- What it does: rear wall of a lidded box; it carries both lid hinges and lets a charging lead in.
- Datum: the hinge pins' axis and the box's middle. The wall's outer face lies 0.6 forward of the axis, its inner face 12.6, its foot 107.4 below.
- Side walls: 12 thick, outer faces at x = ±164.4, rear ends 7.8 forward.
- Middle floor, 4 thick, underside 60.5 below the axis; bottom board, 4 thick, flush with the foot. Both reach 4.6 into the wall.
- Two hinge leaves, undersides 3.5 below the axis, reach 10.5 forward and from x = ±162.4 inward to x = ±130.4. At the outer end of each, an arm 8 wide runs on over the side wall, to 43 forward. Rivet heads stand 1.5 beyond the leaves' inner ends. Wood screws, 2.5 x 16, at x = ±134.4 and ±146.9, 6.6 forward.
- A covering 0.6 thick goes over the rim. Between the shut rims of box and lid a 0.4 flap folds double; each rim gives half the room.
- Cable grommet, barrel 20.6 x 12.6 with 3.3 corners, centred 39 below the axis.
- Yearly need: 5,000.

The wall is routed from 12 mm MDF, flat for the joints and opening, then on edge for the hinges.

Its ends have rebates 12 mm wide and 4.8 mm deep. They seat the side walls and give the glue two faces. The floor's groove and the bottom's rebate have the same depth, so 7.2 mm of wall remains.

The flap needs 0.8 mm when folded. I lower this rim by 0.5 mm; with the lid's equal share that gives 1 mm, and the lid closes without pinching.

Each hinge recess is open to the rear, where the knuckles stand out, and leaves 1.9 mm of wood on the inside. It runs 2 mm past the leaf to clear the rivet head. Pilot holes of 1.8 mm, on the middle of the edge, keep the screws from splitting it.

The cable opening is 21 x 13 mm with 3.5 mm corners: 0.2 mm round the grommet, and a shape that the cutter leaves.

CAD program (CadQuery, mm):

```python
"""Back. x runs along the wall from the box's middle, y up from 0.6 below the hinge pins' axis, z forward from the outer face.
RIM, LIP and PORT_Z are heights above the table."""

import cadquery as cq

WIDTH, RIM = 330, 111
LIP = 46.5  # lower edge of the front wall
FOOT = (12, 3)
WALL = 12
PANEL = 4
DRAWER_WALL = 6
SKIN = 0.6
PLAY = 0.2  # fits in wood
PORT, PORT_WALL, PORT_R, PORT_Z = (18, 10), 1.5, 2, 72  # passes the grip of a USB type A plug
TOP, BOTTOM_Z = RIM - SKIN, FOOT[1] + SKIN
INNER_W = WIDTH - 2 * (SKIN + WALL)
REBATE = WALL - DRAWER_WALL - 2 * SKIN  # leaves the wall as thick here as the covered front of the box's drawer, so that the side walls' two ends are alike
WALL_HEIGHT = TOP - BOTTOM_Z
FLOOR_Z = LIP + PANEL  # underside of the middle floor
ARM_WIDTH, ARM_DEPTH = 8, 10.5
LEAF = 3  # cast thick, to bear a hand's 40 N on the open lid
LEAF_TOP = 0.5  # leaves and rear rims lie this low: the flap folds between them, and the lid shuts on its other three rims
KNUCKLES = (2, 8.5, 21.5, 28)
SCREW_LENGTH = 16
PILOT = 1.8
HINGE_X, LEAF_SEAT = (INNER_W + WALL) / 2, LEAF_TOP + LEAF
LEAF_SCREWS = (11.5, 24)  # along the rim, from the hinge arm
RECESS = LEAF_SEAT - SKIN
FLOOR_GROOVE, BOTTOM_REBATE = (FLOOR_Z + PANEL + PLAY - TOP, PANEL + PLAY), (PANEL - WALL_HEIGHT, PANEL)

LENGTH = WIDTH - 2 * SKIN


def board():
    """The wall, its rim LEAF_TOP below y = 0, with its end rebates and panel grooves."""
    body = (
        cq.Workplane("XY")
        .box(LENGTH, WALL_HEIGHT - LEAF_TOP, WALL, centered=(True, False, False))
        .translate((0, -WALL_HEIGHT, 0))
    )
    rebates = (
        cq.Workplane("XY", origin=(0, -WALL_HEIGHT / 2, WALL - REBATE))
        .pushPoints([(x * (LENGTH - WALL) / 2, 0) for x in (-1, 1)])
        .rect(WALL, WALL_HEIGHT)
        .extrude(REBATE)
    )
    body = body.cut(rebates)
    for y, width in (FLOOR_GROOVE, BOTTOM_REBATE):
        groove = (
            cq.Workplane("XY", origin=(0, y - width / 2, WALL - REBATE))
            .rect(LENGTH, width)
            .extrude(REBATE)
        )
        body = body.cut(groove)
    return body


def hinge_recess():
    """The seat of the leaf at the -x end."""
    r = ARM_WIDTH / 2 + PLAY
    return (
        cq.Workplane("XY")
        .box(r + KNUCKLES[-1] + 2, RECESS, ARM_DEPTH + PLAY - SKIN, centered=False)
        .edges("|Y and >X and >Z")
        .fillet(r)
        .translate((-HINGE_X - r, -RECESS, 0))
    )


def pilot_holes():
    return (
        cq.Workplane("XZ")
        .pushPoints([(hand * (x - HINGE_X), WALL / 2) for hand in (1, -1) for x in LEAF_SCREWS])
        .circle(PILOT / 2)
        .extrude(SCREW_LENGTH + 1)
    )


def port(play=PORT_WALL):
    return (
        cq.Workplane("XY", origin=(0, PORT_Z - TOP, 0))
        .rect(PORT[0] + 2 * play, PORT[1] + 2 * play)
        .extrude(WALL)
        .edges("|Z")
        .fillet(PORT_R + play)
    )


recess = hinge_recess()
result = (
    board()
    .cut(recess)
    .cut(recess.mirror("YZ"))
    .cut(pilot_holes())
    .cut(port())
)
```
